A clockwork motor sits inside a wooden toy robot. This level plate keeps the motor's front from dropping when the toy is lifted, steadies it sideways, and carries an ornamental gear on the chest.

Seen from above, x = 0 is the toy's middle, y = 0 the winding shaft, and the front is at -y.

- Motor case: front face at y -15.5, sides at x ±8.3. A lip on it reaches to y -17.5, with its underside 0.1 mm above this plate.
- Side walls: 2 mm thick, centred at x ±24, with notches 2.1 mm high, open from y -19 to -14.5.
- Chest: inner face at y -19, 2 mm thick, slot 13.9 x 1.95 centred at x 12.5.
- Chest gear: 2 mm thick, against the chest, slot 7.9 x 1.95 at the same x.
- Moving legs, beside the motor, come forward to y -13.

The plate slides in from the front by hand and stays without glue. Loads: the walker's 0.16 N when lifted, and 24 N sideways from the motor. Yearly need: 50,000.

Everything here happens in one plane, so a flat plate will do: 2 mm plywood, its outline cut by laser. That sets the press along the slots: 14 mm in 13.9 and 8 mm in 7.9, 0.1 mm each. Across their 1.95 mm, a sheet of full 2 mm adds 0.05 mm, but plywood varies by more than that, so the grip must come from the widths.

The legs set its depth. The plate runs from y -19 to -14 and stays 1 mm clear of them. A fork 16.8 mm wide takes the motor with 0.1 mm at each side. It leaves a web 3.4 mm deep in front, on which the lip lies by 1.9 mm. Behind the 0.3 mm lead-in chamfers, the motor bears on 1.2 mm of edge at each side, so the 24 N gives 24 / (1.2 x 2) = 10 MPa.

In the walls the plate is 4.5 mm deep, like their notches. One end is flush with the wall's outside; the other stands out 5 mm.

In front, a tab 14 mm wide ends flush with the chest. An 8 mm peg goes on through the gear and shows a rounded end, 2.5 mm long. The wide tab's shoulders are hidden behind the gear.

The part in CadQuery (millimetres):

```python
"""Motor cradle."""

import cadquery as cq

PLY = 2.0
TAB = 8.0
PEG_PROUD, PEG_R = 2.5, 2.5  # rounded end of the peg that carries the gear
CASE_PLAY = 0.2  # of the motor in the fork, both sides together
BODY_W = 50.0
BODY_D = 42.0
INNER_X, INNER_Y = BODY_W / 2 - PLY, BODY_D / 2 - PLY
EDGE_TAB_R = 0.5
LOWER_GEAR = (12.5, 13.0)
CRADLE_EAR, CRADLE_EAR_D = 5.0, 4.5
CRADLE_D = 5.0
CRADLE_TAB = 14.0  # ends flush in the chest, behind the lower gear
LEAD_IN = 0.3
CASE_FRONT = -15.5
CASE_HALF = 8.3


def span(x0, x1, y0, y1):
    """A rectangle of ply between two pairs of edges."""
    return cq.Workplane("XY", origin=(x0, y0, 0)).box(x1 - x0, y1 - y0, PLY, centered=False)


def tab(width, length, radius, way):
    """A tab that stands on an edge and points the given way, with rounded corners."""
    return (
        cq.Workplane("XY")
        .box(length, width, PLY, centered=(False, True, False))
        .edges("|Z and >X")
        .fillet(radius)
        .rotate((0, 0, 0), (0, 0, 1), way)
    )


def peg(layers, way):
    """A tab that passes through so many layers and shows its rounded end."""
    return tab(TAB, layers * PLY + PEG_PROUD, PEG_R, way)


gear_edge = (LOWER_GEAR[0], -INNER_Y, 0)

cradle = (
    span(-BODY_W / 2, BODY_W / 2 + CRADLE_EAR, -INNER_Y, -INNER_Y + CRADLE_EAR_D)
    .union(span(-INNER_X, INNER_X, -INNER_Y, -INNER_Y + CRADLE_D))
    .cut(span(-CASE_HALF - CASE_PLAY / 2, CASE_HALF + CASE_PLAY / 2, CASE_FRONT - CASE_PLAY / 2, 0))  # fork under the motor's lip
    .edges("|Z and >Y")
    .chamfer(LEAD_IN)
    .union(tab(CRADLE_TAB, PLY, EDGE_TAB_R, -90).translate(gear_edge))
    .union(peg(2, -90).translate(gear_edge))
)

result = cradle
```
